Two collars on a robot's tool shaft end its vertical travel by meeting the nuts that drive it. Both are to be the same part.

- Shaft: 20 mm, ground and hard. Under the middle of each collar it has a cross notch 4.2 mm wide, whose centre line passes 11 from the shaft's axis. The upper notch is 5 below the shaft's end, and nothing may stand above that end.
- Nuts: flat ends, 35 mm across. The lower one runs in four straight grooves of the shaft and turns with it.
- The upper collar passes through a 44 mm hole in a hood.
- Load: 500 N along the shaft, from the drive's peak and the payload's weight.
- The lower collar is also the reference for height and angle. It must not creep or turn, and needs a feature that can be lined up with a mark on the nut.
- It must come off with a hex key.
- 2,000 a year.

Friction alone could let a reference creep, so the clamp screw does two jobs. An M4 x 20 screw crosses the collar 11 mm from the axis and lies in the shaft's notch. It closes the collar and also locks it.

The screw reaches 1 mm into the shaft, over a bearing area of about 5.9 mm². If friction gave nothing, 500 N would press there with 85 MPa, which steel bears easily.

The collar is turned from free-cutting steel, then slit, drilled and tapped. It is 10 mm high, enough for the 7.5 mm counterbore of the screw's head, and ends flush with the shaft. At 40 mm across, head and tip both lie inside the rim, and 2 mm stays free in the hood's hole. It covers the nut's whole end face.

The 1.5 mm slit on one side lets it close, and is the line to set against the nut's mark. As that nut turns with the shaft, the two then agree at every angle: they show only that the shaft went into the nut the right way round, out of four. They can't give the zero angle. For that, a second mark must be added on the robot's arm beside the nut, where it doesn't turn with the shaft, and the slit set against it. The collar itself can stay as it is.

CAD program (FreeCAD, mm):

```python
"""Stop collar."""

import FreeCAD as App
import Part
from FreeCAD import Vector

CLEAR = {3: 3.4, 4: 4.5, 5: 5.5, 6: 6.6}
LEAD_IN = 0.5
SHAFT_D = 20
COLLAR_D = 40
COLLAR_H = 10
COLLAR_SLIT = 1.5
COLLAR_SCREW_X = 11
COLLAR_HEAD_Y = 8

COLLAR_SCREW = Vector(COLLAR_SCREW_X, COLLAR_HEAD_Y, COLLAR_H / 2)

collar = Part.makeCylinder(COLLAR_D / 2, COLLAR_H)
collar = collar.cut(Part.makeCylinder(SHAFT_D / 2, COLLAR_H))
collar = collar.makeChamfer(LEAD_IN, [e for e in collar.Edges if isinstance(e.Curve, Part.Circle)])
collar = collar.cut(Part.makeBox(COLLAR_D, COLLAR_SLIT, COLLAR_H, Vector(0, -COLLAR_SLIT / 2, 0)))
for hole in (
    Part.makeCylinder(7.5 / 2, COLLAR_D, COLLAR_SCREW, Vector(0, 1, 0)),
    Part.makeCylinder(CLEAR[4] / 2, COLLAR_HEAD_Y, COLLAR_SCREW, Vector(0, -1, 0)),
    Part.makeCylinder(4 / 2, COLLAR_D, COLLAR_SCREW, Vector(0, -1, 0)),
):
    collar = collar.cut(hole)

result = collar.removeSplitter()
Part.show(result)
```
